At the tip of a flipper arm, a belt wheel turns on this fixed axle, and shifting the axle tensions the belt. The arm's two cheeks are 170 mm apart inside and 250 mm outside, with slots 20.5 mm wide along the arm. The wheel has two bearings of 20 mm bore, centred 23 mm either side of the middle; spacers fill the rest.

In each cheek, 112.5 mm from the middle, an M8 screw along the slot pulls the axle outward. The belt pulls it back with up to 8 kN, and a step can push across it with 9.5 kN. Clamping too hard would crush the slots' edges. It gets wet, and must come out with spanners. 120 are wanted each year.

Each bearing takes half of both loads. The belt's pull is held at the M8 screws, 89.5 mm from the bearing, and the step's push at the cheek, 62 mm from it. Together they bend the axle with √((4 × 89.5)² + (4.75 × 62)²) = 464 N m, or about 590 MPa in a 20 mm shank. So I take 42CrMo4, which yields at about 750 MPa when quenched and tempered.

It is made as a long bolt: a 30 mm hexagon head, a shank ground to 19.97 mm so that the bearings slide on, and 24 mm of M20 thread for a nut. Turning it from hexagon bar gives the head for free.

Two M8 holes are tapped across the shank, 225 mm apart, for the tension screws. They lie inside the cheeks, clear of the most stressed length. These screws hold the belt's pull, so the nut needs only 80 N m and spares the slots. Zinc plating keeps it removable.

The part in CadQuery (millimetres):

```python
"""Tip axle. An M20 bolt, tightened to 80 N m so as not to crush the edges of the slots. The draw screws take the belt's pull.

Z runs along the axle from the outer face of its head; the middle between the cheeks is at z = 137.5."""

from math import cos, radians
import cadquery as cq

THICK_PLATE = 25
PLATE = 15
ARM_INSIDE = 170  # between the two plates of an arm
AXLE_D = 20
TIP_SCREW = 8


def hexagon(flats, height):
    bevel = 0.08 * flats
    turned = (
        cq.Workplane("XZ")
        .polyline([
            (0, 0),
            (flats / 2, 0),
            (0.6 * flats, bevel),
            (0.6 * flats, height - bevel),
            (flats / 2, height),
            (0, height),
        ])
        .close()
        .revolve(360, (0, 0, 0), (0, 1, 0))
    )
    return cq.Workplane("XY").polygon(6, flats / cos(radians(30))).extrude(height).intersect(turned)


ARM_HALF = ARM_INSIDE / 2 + PLATE  # to the outer face of a plate
TIP_HEAD, TIP_THREAD, TIP_SHANK = (30, 12.5), 24, AXLE_D - 0.03  # head: across flats, height
TIP_GRIP = 2 * (ARM_HALF + THICK_PLATE)
TIP_AXLE_L = TIP_HEAD[1] + TIP_GRIP + 21
TIP_DRAW_Z = [TIP_HEAD[1] + z for z in (THICK_PLATE / 2, TIP_GRIP - THICK_PLATE / 2)]

shank = (
    cq.Workplane("XY")
    .circle(TIP_SHANK / 2)
    .extrude(TIP_AXLE_L - TIP_THREAD)
    .faces(">Z")
    .workplane()
    .circle(AXLE_D / 2)
    .extrude(TIP_THREAD)
    .faces(">Z")
    .edges()
    .chamfer(1.5)
)
draw_screws = (
    cq.Workplane("XZ")
    .pushPoints([(0, z) for z in TIP_DRAW_Z])
    .circle(TIP_SCREW / 2)
    .extrude(AXLE_D, both=True)
)
axle = hexagon(*TIP_HEAD).union(shank).cut(draw_screws)

result = axle
```
